- Covers the underside of a drone's rear motor pod, and is removed to reach the motor's three screws.
- Sizes in mm from the arm's hinge: x along the beam, y = 0 at its middle, z = 0 at the arm's lower rim.
- Pod: 25.5 across, centred on (108.5, 3), blending into a beam 10 wide. A fixed lid ends at x = 94.3.
- In the pod, two bosses end 1.2 above the rim at (113.4, 10.0) and (108.5, -5.6), with pilots for 1.6 mm screws. Their heads are 3.04 across and 1.33 high.
- In a tail-low landing this place touches the ground first, and should take the scuffs there.
- With the arm folded, a flat face of the body lies parallel to the rim, 6.2 from it on this side.
- Dry outdoor use.
- 300,000 a year.

The folded arm leaves 6.2 mm beside the rim, and that sets how far anything may stand out. The floor takes 1.2 mm and a keel another 4.5, so 0.5 mm stays free. The keel keeps floor and screws off the ground when the tail comes down first. It is 22 mm long at its root and tapers toward its tip. It is hollow from inside, with side walls of about 1.2 to 1.5 mm, so that it doesn't sink or warp as a solid block would.

The part is moulded in PA6 with 30% glass, for wear and stiffness. Two screws hold it, so that the motor stays within reach.

The screw heads would stand out of a flat 1.2 mm floor. Bosses 1.2 mm high inside let the seats lie 0.2 mm above the rim, with 1.0 mm of plastic under each head, and the heads end just inside the outer face.

CAD program (CadQuery, mm):

```python
"""Rear pod cover left."""

from math import cos, radians, sin
import cadquery as cq

WALL = 1.2
SMALL_CLEAR = 1.8
ARM_WIDE = 10
POD_D = 25.5
POD_BLEND = 18.5  # from the motor's axis back to where the blend starts on the beam
REAR_POD = (108.5, 3)
SKID_DEEP = 4.5
POD_SEAM = 14
POD_SCREW_R = 8.6
REAR_POD_SCREWS = (55, 270)
POD_SEAT, POD_BOSS = 0.2, 1.2  # over the arm's rim: seat of the screw heads, and where the cover's bosses meet the arm's


def polar(r, angle, centre=(0, 0)):
    return centre[0] + r * cos(radians(angle)), centre[1] + r * sin(radians(angle))


def rounded(long, wide, r):
    return cq.Sketch().rect(long, wide).vertices().fillet(r)


def pod_screws(at, angles):
    return [polar(POD_SCREW_R, angle, at) for angle in angles]


def rear_floor():
    x, half = REAR_POD[0], ARM_WIDE / 2
    start = x - POD_BLEND
    beam = [(start, -half), (x - 2, -half), (x - 2, half), (start, half)]
    blend = [(start, half - 0.3), (start, -half + 0.3), (x - 6, -half + 0.3), polar(POD_D / 2 - 0.4, 150, REAR_POD)]
    return (
        cq.Workplane("XY").polyline(beam).close().extrude(-WALL, taper=8)
        .union(cq.Workplane("XY").polyline(blend).close().extrude(-WALL, taper=8))
        .union(cq.Workplane("XY").center(*REAR_POD).circle(POD_D / 2).extrude(-WALL, taper=8))
    )


def pod_cover(floor, at, angles):
    """The end of an arm's floor, which comes off to reach the motor's screws."""
    places = pod_screws(at, angles)
    beyond = cq.Workplane("XY").box(20, 60, 20).translate((at[0] - POD_SEAM - 10, 0, 0))
    bosses = cq.Workplane("XY").pushPoints(places).circle(5 / 2).extrude(POD_BOSS, taper=2)
    heads = cq.Workplane("XY", origin=(0, 0, -WALL)).pushPoints(places).circle(3.3 / 2).extrude(WALL + POD_SEAT, taper=2)
    holes = cq.Workplane("XY").pushPoints(places).circle(SMALL_CLEAR / 2).extrude(POD_BOSS)
    return floor.cut(beyond).union(bosses).cut(heads).cut(holes)


def make_rear_pod_cover_left():
    x = REAR_POD[0]
    skid = (
        cq.Workplane("XY", origin=(x, 0, -WALL))
        .placeSketch(rounded(22, 4.6, 1), rounded(19, 3.2, 1).moved(cq.Location(cq.Vector(0.5, 0, -SKID_DEEP))))
        .loft(ruled=True)
    )
    hollow = (
        cq.Workplane("XY", origin=(x + 0.5, 0, 0))
        .placeSketch(rounded(17, 1.8, 0.6))
        .extrude(-SKID_DEEP, taper=4)
    )
    return pod_cover(rear_floor(), REAR_POD, REAR_POD_SCREWS).union(skid).cut(hollow)


result = make_rear_pod_cover_left()
```
